- Front cover of a press's switch box. It frames two buttons and a lamp, and covers 110 V wiring.
- Datum: middle of the flat seam with the box; x right, y up, z to the operator; mm.
- Box: 55 × 75 outside. A lip 48 long and 1.5 high stands along each long side, from x = 25.5 to 26.3.
- Tapping screws, 2.9, rise 7.5 through the seam at (±21, ±31).
- Buttons: 25.5 × 14.5, at y = 0 and −17.5. Tops at z = 21.5, pressed 18.5. They pass pushes of up to 100 N to the switch.
- Lamp at y = 22: snaps into a 10 hole in a 2.5 panel; flange 12.
- Cable grommets centred on the seam, at x = ±7 below and 0 above: 11 round, flats 10 apart. Closing the lid must press their wedges home.
- Oily workshop; 3,000 a year.

Two things set the height of the face: the buttons' travel and the finger that follows it. At 18 mm above the seam, a pressed button still stands 0.5 mm proud, so the finger completes the stroke. The bar between the two windows is only 2.4 mm wide, and the proud buttons keep a thumb off it. Each window leaves 0.3 mm round its button.

The lid is injection-moulded in ABS V0, which insulates and resists fire; 3,000 a year repay the mould. Windows, lamp hole and cable notches all open along the mould's pull, so it needs no slides.

The face is 2.5 mm thick to suit the lamp's barb, and the rim 2 mm. The lamp's 10.8 mm barb reaches y = 27.4. A ceiling set in 1.5 mm from the face's edge, like the ledge, would end at y = 27, and the barb would meet up to 0.4 mm too much plastic. So the ceiling is set in only 0.5 mm: it ends at y = 28, and its 1 mm fillet leaves it flat to 27.5. The sloping wall round it is still 2 mm thick, like the rim. Four bosses with 2.4 mm pilots take the screws from behind, which leaves the front free of heads.

The notches are 5 mm deep, half the grommets' 10 mm across flats, so the closing lid drives the wedges in. The rebates clear the box's lips by 0.1 mm outside and 0.2 mm above, so the lid shuts on its seam.

The part in build123d (millimetres):

```python
"""Box lid. z = 0 is the seam."""

import math
from build123d import *

TAPPING_PILOT = 2.4
BOX_W = 55
BOX_H = 75
BOX_R = 1.5
LID_RIM, LID_LEDGE, LID_DEPTH, LID_FACE = 10, 1.5, 18, (33, 57)
WALL, DRAFT, LID_EDGE = 2, 1, 1.2
LID_WALL = 2.5
CEILING_INSET = 0.5  # from the face's edge, so that the ceiling is flat past the lamp's barb
WALL_FILLET, ROOT_FILLET, LIP_FILLET = 1, 0.6, 0.4  # between walls, at the pilots' tips, and at lips and the bosses' roots
BUTTON_W, BUTTON_H, BUTTON_R, BUTTON_YS = 25.5, 14.5, 0.8, (0, -17.5)
BUTTON_GAP = 0.3
LAMP_Y = 22
LAMP_HOLE = 10
LID_SCREW_PITCH = (42, 62)
LID_BOSS_D = 6
LID_PILOT_L = 12.5
TONGUE, TONGUE_PLAY = (0.8, 48, 1.5), 0.1
GROMMET_X = 7
GROMMET_D = 11
GROMMET_FLATS = 10
FOOT = (Align.CENTER, Align.CENTER, Align.MIN)
BACK = (0, 1, 0)
FRONT = (0, -1, 0)
UP = (0, 0, 1)
DOWN = (0, 0, -1)


def toward(origin, way, x_way=None):
    """A place whose z points along way."""
    return Plane(origin, x_dir=x_way, z_dir=way).location


def drafted_boss(d, origin, way, length, mode=Mode.ADD):
    with Locations(toward(origin, way)):
        Cone(d / 2, d / 2 - length * math.tan(math.radians(DRAFT)), length, align=FOOT, mode=mode)


def cored_hole(d, origin, way, depth):
    """A blind hole of a moulding, left by a drafted pin with a rounded tip."""
    with BuildPart() as pin:
        drafted_boss(d, (0, 0, 0), UP, depth)
        fillet(pin.edges().sort_by(Axis.Z)[-1], ROOT_FILLET)
    return toward(origin, way) * pin.part


def inside_corners(shape):
    """The sharp, hollow edges of a casting or moulding."""
    normals = {}
    for face in shape.faces():
        for edge in face.edges():
            normals.setdefault(edge, []).append(face.normal_at(edge @ 0.5))
    return ShapeList(edge for edge, ways in normals.items()
                     if ways[0].get_angle(ways[-1]) > 20 and shape.is_inside(edge @ 0.5 + (ways[0] - ways[-1]).normalized() * 0.05))


def grommet_waist():
    with BuildSketch() as sketch:
        Circle(GROMMET_D / 2)
        Rectangle(GROMMET_FLATS, GROMMET_D + 1, mode=Mode.INTERSECT)
    return sketch.sketch


def cable_entries(z):
    """Of the pedal's cable, the mains cord and the coil's cable: z points out of the box, x toward the lid."""
    return [toward((x, way[1] * BOX_H / 2, z), way, UP) for x, way in ((-GROMMET_X, FRONT), (GROMMET_X, FRONT), (0, BACK))]


def cable_holes(z):
    """Half of each lies in the box, and half in its lid. Their flats keep the grommets from turning."""
    with BuildPart() as hole:
        extrude(grommet_waist(), amount=2 * WALL, both=True)
    return [entry * hole.part for entry in cable_entries(z)]


def tongues(play=0):
    """Two lips on the seam, z = 0, that locate the lid; with play, the lid's rebates for them."""
    width, length, height = TONGUE
    inner, outer, top = BOX_W / 2 - WALL - 3 * play, BOX_W / 2 - WALL + width + play, height + 2 * play
    with BuildPart() as part:
        with BuildSketch(Plane.XZ) as section:
            Polygon((inner, -0.5), (outer + 0.8, -0.5), (outer + 0.8, 0), (outer, 0), (outer, top), (inner, top), align=None)
            fillet(section.vertices().group_by(Axis.X)[1], LIP_FILLET)
            mirror(about=Plane.YZ)
        extrude(amount=length / 2 + play, both=True)
    return part.part


def lid_room():
    """The lid's inside, round its four screw bosses."""
    rim, shoulder = (BOX_W, BOX_H), LID_RIM - WALL - 0.3
    with BuildPart() as part:
        for z, size, inset in ((0, rim, WALL), (shoulder, rim, WALL + 0.15), (LID_DEPTH - LID_WALL, LID_FACE, CEILING_INSET)):
            with BuildSketch(Plane.XY.offset(z)):
                Rectangle(*(side - 2 * inset for side in size))
        loft(ruled=True)
        fillet(part.edges().filter_by_position(Axis.Z, 1, LID_DEPTH), WALL_FILLET)
        with GridLocations(*LID_SCREW_PITCH, 2, 2):
            drafted_boss(LID_BOSS_D, (0, 0, LID_DEPTH), DOWN, LID_DEPTH, Mode.SUBTRACT)
        fillet(part.edges(Select.NEW).filter_by_position(Axis.Z, shoulder, LID_DEPTH), LIP_FILLET)
    return part.part


with BuildPart() as part:
    with BuildSketch():
        RectangleRounded(BOX_W, BOX_H, BOX_R)
    extrude(amount=LID_RIM, taper=DRAFT)
    with BuildSketch(Plane.XY.offset(LID_RIM)):
        RectangleRounded(BOX_W - 2 * LID_LEDGE, BOX_H - 2 * LID_LEDGE, LID_EDGE)
    with BuildSketch(Plane.XY.offset(LID_DEPTH)):
        RectangleRounded(*LID_FACE, LID_EDGE)
    loft()
    fillet(inside_corners(part.part) + part.faces().sort_by(Axis.Z)[-1].edges(), LID_EDGE)
    add([lid_room(), tongues(TONGUE_PLAY)], mode=Mode.SUBTRACT)
    add([cored_hole(TAPPING_PILOT, corner.position, UP, LID_PILOT_L) for corner in GridLocations(*LID_SCREW_PITCH, 2, 2)], mode=Mode.SUBTRACT)
    with BuildSketch(Plane.XY.offset(LID_RIM)):
        with Locations(*((0, y) for y in BUTTON_YS)):
            RectangleRounded(BUTTON_W + 2 * BUTTON_GAP, BUTTON_H + 2 * BUTTON_GAP, BUTTON_R + BUTTON_GAP)
        with Locations((0, LAMP_Y)):
            Circle(LAMP_HOLE / 2)
    extrude(amount=LID_DEPTH, mode=Mode.SUBTRACT)
    add(cable_holes(0), mode=Mode.SUBTRACT)

result = part.part
```
